One jaw of a log grapple is built on a cross member, and that member is your part. Three levers bring the hydraulic ram's force into it; two curved tines take it out to the log.

Along its axis, from the middle, the levers sit at −78, +12 and +78 mm; the outer ones are 8 mm thick, the middle one 12 mm. The tines are 8 mm thick, with their outer faces at ±149 mm. All five plates are welded to it and get holes cut to suit your section. The jaw's pivot runs parallel, 78 mm away, and the fixed plates round it reach 33 mm toward you.

If this jaw is blocked by a stump, it receives the moment of both jaws, 5.9 kN m, about half through each tine, and bending on top. Expect mud, knocks and frost. Yearly need: 300.

The load is mainly twist, and a round tube carries twist best for its weight. It also lets all five plates slide on and be turned to their angle before welding.

I take 50 mm outside with a 6 mm wall, well inside the 45 mm radius that the pivot's plates leave free. Half of 5.9 kN m over a torsion modulus of 16,360 mm³ gives 180 MPa of shear, equal to about 310 MPa in tension. Structural steel of 355 MPa would have almost nothing left for the bending, so the tube is quenched steel of 450 HB. With a 6 mm wall on plates of 8 and 12 mm, that steel needs no preheating at room temperature, but it must be dry and welded with low-hydrogen wire; a cold or damp tube is warmed first.

The length is 300 mm, so each end stands 1 mm out of its tine and gives the outer weld an edge to sit on. The tube is just sawn to length. Its ends get a 0.3 mm edge break, brushed at the bench.

CAD program (build123d, mm):

```python
"""Narrow jaw tube."""

from build123d import *

EDGE_BREAK = 0.3  # on the cut edges of long plates and tubes, which don't go in the tumbler and are brushed at the bench
NARROW_HALF = 149
WIDE_HALF = 171
TUBE_D = 50
TUBE_WALL = 6
TUBE_OUT = 1


def holes(d, *centres):
    with Locations(*centres):
        Circle(d / 2, mode=Mode.SUBTRACT)


NARROW, WIDE = -1, 1
JAW_HALF = {NARROW: NARROW_HALF, WIDE: WIDE_HALF}
jaw = NARROW

with BuildPart() as tube:
    with BuildSketch():
        Circle(TUBE_D / 2)
        holes(TUBE_D - 2 * TUBE_WALL, (0, 0))
    extrude(amount=JAW_HALF[jaw] + TUBE_OUT, both=True)
    chamfer(tube.edges().filter_by(GeomType.CIRCLE), EDGE_BREAK)

result = tube.part
```
